Design the screw that throttles the air leaving an air cylinder's end cushion. Depths are from the cap's top face.

- It turns in a bush threaded M4 x 0.5 from 0.1 to 5.5 mm deep, with a 6 mm bore below that to 10.4 mm. It is put in from below, before the bush is fitted.
- It shuts on the edge of a 2 mm hole, 12.5 mm deep. The air arrives below the bush through a 1.3 mm drilling.
- Setting range is three turns, by hand key from above, at 0.3 N m at most.
- It must never stand above the cap's face or come out under pressure.
- An O-ring 4 x 1.2 seals it in the 6 mm bore, at 1.0 MPa and more while cushioning.
- Two per cylinder, 20,000 a year.

A small part with a fine thread, a groove and a cone suits bar turning, and C360 brass cuts cleanly and does not rust.

The order along the needle keeps air off the thread: M4 x 0.5 on top, then a 5.9 mm collar with the O-ring, then the stem. The groove's 4.1 mm root squeezes the 1.2 mm cord to 0.95 mm. The collar is wider than the thread, so after three turns it stops under the bush's thread and the needle cannot leave. Its top is then still 0.7 mm below the cap's face.

The 2.6 mm stem ends in a cone of 20° a side. One turn lifts it 0.5 mm and opens about 1.0 mm². The drilling has 1.3 mm², so the useful range lies within the first turn and a half. A 2 mm hexagon socket is broached 2 mm deep over a pilot hole.

The model, in OpenSCAD:

```openscad
/*
Cushion needle. Its thread lies on the dry side of the collar's O-ring.

z = 0 on its socket end, 2.2 mm below the cap's top face when shut; z points up, out of the cap.
*/

$fn = 96;
eps = 0.01;

BREAK = 0.3;
KEY_PLAY = 0.08;
NEEDLE_THREAD = 4;
NEEDLE_PITCH = 0.5;
RETAINER_SINK = 0.1;  // from the cap's top face down to the top of the retainer, the threaded bush
RETAINER_THREAD_L = 5.4;
RETAINER_SHANK_D = 8;
NEEDLE_BORE = 6;
WELL_L = 11.4;
WELL_POINT = 140;
SEAT_D = 2;
REAM_STOCK = 0.2;
DRILL_POINT = 118;
NEEDLE_COLLAR_D = NEEDLE_BORE - 0.1;
NEEDLE_COLLAR_L = 2.8;
NEEDLE_GROOVE_D = 4.1;  // for O-ring 4 x 1.2
NEEDLE_GROOVE_W = 1.6;
NEEDLE_NECK_D = 3.2;
NEEDLE_NECK_L = 1.1;
NEEDLE_SCREW_L = 4.8;
NEEDLE_STEM_D = 2.6;
NEEDLE_TIP_D = 1.2;
NEEDLE_CONE = 20;
NEEDLE_KEY = 2;
NEEDLE_SOCKET_L = 2;
NEEDLE_PILOT_D = 2.05;
NEEDLE_PILOT_L = 2.5;
NEEDLE_TURNS = 3;

// Length of the cone that a twist drill leaves.
function point_length(d, angle = DRILL_POINT) = d / 2 / tan(angle / 2);

WELL_D = RETAINER_SHANK_D - REAM_STOCK;
SEAT_DEPTH = WELL_L + point_length(WELL_D - SEAT_D, WELL_POINT);
NEEDLE_SHUT = RETAINER_SINK + RETAINER_THREAD_L - NEEDLE_SCREW_L + NEEDLE_TURNS * NEEDLE_PITCH;
NEEDLE_L = SEAT_DEPTH - NEEDLE_SHUT + (SEAT_D - NEEDLE_TIP_D) / 2 / tan(NEEDLE_CONE);
NEEDLE_GROOVE_AT = -NEEDLE_SCREW_L - (NEEDLE_COLLAR_L + NEEDLE_GROOVE_W) / 2;

// Half section through (diameter, z) points, to be revolved about z.
module section(points) {
    polygon([for (p = points) [p[0] / 2, p[1]]]);
}

// Section of a plain groove between two diameters.
module groove(root, start, width, out) {
    section([[root, start], [out, start], [out, start + width], [root, start + width]]);
}

// Section of a hole from z = 0 down, ending in the drill's point.
module drilled(d, depth) {
    section([[0, eps], [d, eps], [d, -depth], [0, -depth - point_length(d)]]);
}

NEEDLE_COLLAR_END = -NEEDLE_SCREW_L - NEEDLE_COLLAR_L;
NEEDLE_SCREW = [
    [NEEDLE_THREAD - 2 * BREAK, 0],
    [NEEDLE_THREAD, -BREAK],
    [NEEDLE_THREAD, -NEEDLE_SCREW_L],
    [NEEDLE_COLLAR_D, -NEEDLE_SCREW_L]
];
NEEDLE_TIP = [
    [NEEDLE_STEM_D, (NEEDLE_STEM_D - NEEDLE_TIP_D) / 2 / tan(NEEDLE_CONE) - NEEDLE_L],
    [NEEDLE_TIP_D, -NEEDLE_L]
];

module needle() {
    difference() {
        rotate_extrude()
            difference() {
                section(concat(
                    [[0, 0]],
                    NEEDLE_SCREW,
                    [[NEEDLE_COLLAR_D, NEEDLE_COLLAR_END], [NEEDLE_STEM_D, NEEDLE_COLLAR_END]],
                    NEEDLE_TIP,
                    [[0, -NEEDLE_L]]
                ));
                groove(NEEDLE_GROOVE_D, NEEDLE_GROOVE_AT, NEEDLE_GROOVE_W, NEEDLE_BORE);
                groove(NEEDLE_NECK_D, -NEEDLE_SCREW_L, NEEDLE_NECK_L, NEEDLE_BORE);
                drilled(NEEDLE_PILOT_D, NEEDLE_PILOT_L);
            }
        translate([0, 0, -NEEDLE_SOCKET_L])
            cylinder(h = NEEDLE_SOCKET_L + eps, r = (NEEDLE_KEY + KEY_PLAY) / 2 / cos(30), $fn = 6);
    }
}

needle();
```
